- Datum: waist axis at floor level; y to the rear, z up.
- The part covers the upper middle of a robot's back and holds its emergency stop.
- Neighbouring shells are bonded on at x ±105 and along z 1222, flush outside. The front shell meets it at y 30 and takes screws from behind at x ±90, z 1468.
- Outer surface on the centre line: y 100 at z 1262, 107 at 1360, 97 at 1437, 66 at 1491, 55 at 1546, where it ends as an open collar round the neck.
- Spine plate: rear face at y 54.76, with M3 threads at (x, z) ±74, 1236; ±85, 1280; ±45, 1420.
- Stop button: 22 mm thread, 40 mm head, seated at y 98, z 1330, x 0. It gets struck by hand.
- Two push buttons: 16 mm threads, 19 mm heads, seated at y 94, x ±40, z 1284; safe from being leaned on.
- 40 a year, painted.

A blow on the stop button sets the structure: the load must reach the spine, not just the skin. Six posts, 11 mm thick, run from the shell to the spine plate round the button. Each has a 7 mm well for the screw's head and a 3 mm floor under it, so short M3 screws do, driven from behind.

These alone would be too weak: the nearest stand 99 mm from the button, and only the skin, almost flat there, would join them to it. A hard blow, taken as 500 N, would bend the skin at the pad's edge to about 0.95 × 500 / 2.6² = 70 MPa, and such resin breaks at around 50. So two ribs, 4 mm thick, cross behind the pad at z 1309 and 1351, from the skin down to y 74. They end on four plain 11 mm posts at x ±66, which bear on the spine plate beside its window (x ±58, z 1268 to 1362). Each rib then sees about 125 × 60 / (4 × 20² / 6) = 28 MPa.

The rest is a 2.6 mm shell, printed in resin and painted. The surface curves both ways, and a mould for 40 a year would not pay.

The stop button has a 42 mm recess down to y 98 and under it a 4 mm panel, the floor of a 48 mm pad. Its head still stands well out of the back. The two push buttons sit at the bottom of 24 mm recesses, several millimetres under the surface, so a person or a wall leaning on the back does not press them. Two more posts reach to y 30 and pull the front shell's shoulders tight.

CAD program (CadQuery, mm):

```python
"""Upper back. One printed section of the back."""

import math
import cadquery as cq

HEIGHT = 1800
CLEAR_3 = 3.4  # clearance hole
FAR = 900  # beyond any piece
POST_FLOOR = 3  # screw posts of the covers


def section(z, half, front, back, n_back, n_front, mid):
    """The outline across Z at z. n: 2 an ellipse, 3 full, 6 nearly square."""
    edges = []
    for high, power in ((back - mid, n_back), (-front - mid, n_front)):
        turns = [k * math.pi / 400 for k in range(401)]
        rise = [abs(math.sin(t)) ** (2 / power) if 0 < k < 400 else 0 for k, t in enumerate(turns)]
        fine = [cq.Vector(half * math.copysign(abs(math.cos(t)) ** (2 / power), math.cos(t)), mid + high * r, z) for t, r in zip(turns, rise)]
        run = [0]
        for a, b in zip(fine, fine[1:]):
            run.append(run[-1] + (b - a).Length)
        points = [fine[0]]
        for k in range(1, 12):
            s = run[-1] * k / 12
            i = sum(r <= s for r in run) - 1
            points.append(fine[i] + (fine[i + 1] - fine[i]) * ((s - run[i]) / (run[i + 1] - run[i])))
        points.append(fine[-1])
        ways = [cq.Vector(0, way * high, 0).normalized() * (run[-1] / 12) for way in (1, -1)]
        edges.append(cq.Edge.makeSpline(points, tangents=ways, parameters=list(range(13)), scale=False))
    return cq.Wire.assembleEdges(edges)


def even(rows):
    """Rows at even steps, on curves that pass through the given ones and never overshoot them."""
    steps = [math.hypot(b[0] - a[0], max(abs(v - u) for u, v in zip(a[1:4], b[1:4]))) for a, b in zip(rows, rows[1:])]
    rates = [[(v - u) / h for u, v in zip(a, b)] for a, b, h in zip(rows, rows[1:], steps)]
    slopes = [rates[0], *([2 * p * q / (p + q) if p * q > 0 else 0 for p, q in zip(a, b)] for a, b in zip(rates, rates[1:])), rates[-1]]
    out, count = [], min(max(round(sum(steps) / 15), 14), 40)
    for i in range(count):
        s, k = i * sum(steps) / (count - 1), 0
        while k < len(steps) - 1 and s > steps[k]:
            s, k = s - steps[k], k + 1
        t, h = s / steps[k], steps[k]
        out.append([
            (1 + 2 * t) * (1 - t) ** 2 * a + t * (1 - t) ** 2 * h * p + t * t * (3 - 2 * t) * b + t * t * (t - 1) * h * q
            for a, b, p, q in zip(rows[k], rows[k + 1], slopes[k], slopes[k + 1])
        ])
    return out


def laid(rows, wall):
    """The rows to loft through: drawn in by the wall, and run past at the ends."""
    if not wall:
        return even(rows)
    drawn = []
    for k, r in enumerate(rows):
        a, b = rows[max(k - 1, 0)], rows[min(k + 1, len(rows) - 1)]
        drawn.append([r[0], *(r[i] - wall * math.hypot(1, (b[i] - a[i]) / (b[0] - a[0])) for i in range(1, 4)), *r[4:]])
    drawn[0][0] -= 0.5
    drawn[-1][0] += 0.5
    return even(drawn)


def body(rows, wall=0.0):
    """A smooth solid through the rows, or with a wall the room inside it."""
    return cq.Workplane(obj=cq.Solid.makeLoft([section(*r) for r in laid(rows, wall)]))


def from_behind(y):
    """A face that looks to the rear; points on it read (z, x)."""
    return cq.Workplane(cq.Plane(origin=(0, y, 0), xDir=(0, 0, 1), normal=(0, 1, 0)))


def rods(face, points, diameter, length=FAR):
    """Round posts that stand on a face."""
    return face.pushPoints(points).circle(diameter / 2).extrude(length)


def screw_wells(y, points, bore):
    """In the posts that stand on a face: a well for each screw's head, down to a thin floor."""
    wells = rods(from_behind(y + POST_FLOOR), points, bore)
    return wells.union(rods(from_behind(y - 1), points, CLEAR_3, POST_FLOOR + 2))


def both(*spots):
    """Points (z, x) on both sides of the middle."""
    return [(z, s * x) for z, x in spots for s in (-1, 1)]


PLATE_5 = 4.76
PANEL_T = 4
TORSO_WALL, TORSO_SPLIT, TORSO_END = 2.6, 30, 182  # the shells meet at this y, and end at this x under the dark shoulder rings
# z, half width, front, back, fullness of the back and of the front, mid
TORSO = (
    (955, 86, 72, 76, 2.8, 2.8, 0), (972, 98, 77, 80, 3, 3, 0), (1040, 104, 77, 82, 3, 3, 2), (1090, 111, 77, 83, 3, 2.8, 4), (1135, 124, 80, 86, 3, 2.5, 6),
    (1172, 143, 83, 90, 3, 2.2, 9), (1215, 162, 86, 95, 3, 2.1, 12), (1262, 176, 89, 100, 3, 2.15, 15), (1312, 190, 92, 104, 3, 2.6, 18), (1360, 200, 94, 107, 3.2, 2.9, 20),
    (1405, 203, 89, 106, 3.2, 2.9, 22), (1437, 194, 77, 97, 3.2, 2.8, 22), (1459, 166, 65, 86, 3, 2.6, 20), (1476, 126, 56, 76, 2.6, 2.3, 14), (1491, 84, 49, 66, 2.2, 2.1, 9),
    (1506, 61, 47, 60, 2, 2, 6), (1524, 53, 46, 57, 2, 2, 5), (1546, 50, 45, 55, 2, 2, 5),
)
COVER_SEAM, BLADE_X = 1222, 105  # the shells are printed in sections and bonded
STOP_Z = 1330
STOP_Y = 98
RIB_ZS, RIB_X, RIB_Y, RIB_T = (1309, 1351), 66, 74, 4  # ribs behind the stop button take a blow to plain posts at this x, which bear on the spine plate
ARM_RELEASES, ARM_RELEASE_Y = both((1284, 40)), 94  # sunk buttons that lift the brakes of one arm each
TORSO_TIES = both((1468, 90))
BACK_MOUNTS = both((1236, 74), (1280, 85), (1420, 45))
SPINE_Y = 50  # inner faces of the two spine plates

# posts and ribs that are left standing in the room inside the torso
posts = (
    rods(from_behind(-FAR / 2), TORSO_TIES, 11)
    .add(rods(from_behind(SPINE_Y + PLATE_5), BACK_MOUNTS, 11))
    .add(rods(from_behind(STOP_Y - PANEL_T), [(STOP_Z, 0)], 48))
    .add(rods(from_behind(ARM_RELEASE_Y - PANEL_T), ARM_RELEASES, 30))
    .add(rods(from_behind(SPINE_Y + PLATE_5), both(*[(z, RIB_X) for z in RIB_ZS]), 11))
)
for z in RIB_ZS:
    posts.add(cq.Workplane(origin=(0, RIB_Y, z)).box(2 * RIB_X, FAR - RIB_Y, RIB_T, centered=(True, False, True)))

room_z = TORSO[0][0] + TORSO_WALL
within = cq.Workplane(origin=(0, 0, room_z)).box(
    2 * (TORSO_END - TORSO_WALL), 2 * FAR, HEIGHT - room_z, centered=(True, True, False)
)
room = body(TORSO, TORSO_WALL).intersect(within).cut(posts.solids())

# this section of the back
blank = cq.Workplane(origin=(0, TORSO_SPLIT, COVER_SEAM)).box(
    2 * BLADE_X, FAR, HEIGHT - COVER_SEAM, centered=(True, False, False)
)

back = (
    body(TORSO)
    .intersect(blank)
    .cut(room)
    .cut(screw_wells(TORSO_SPLIT, TORSO_TIES, 7))
    .cut(screw_wells(SPINE_Y + PLATE_5, BACK_MOUNTS, 7))
    .cut(rods(from_behind(STOP_Y), [(STOP_Z, 0)], 42))
    .cut(rods(from_behind(STOP_Y - 8), [(STOP_Z, 0)], 22.3))
    .cut(rods(from_behind(ARM_RELEASE_Y), ARM_RELEASES, 24))
    .cut(rods(from_behind(ARM_RELEASE_Y - 8), ARM_RELEASES, 16.3))
)

result = back
```
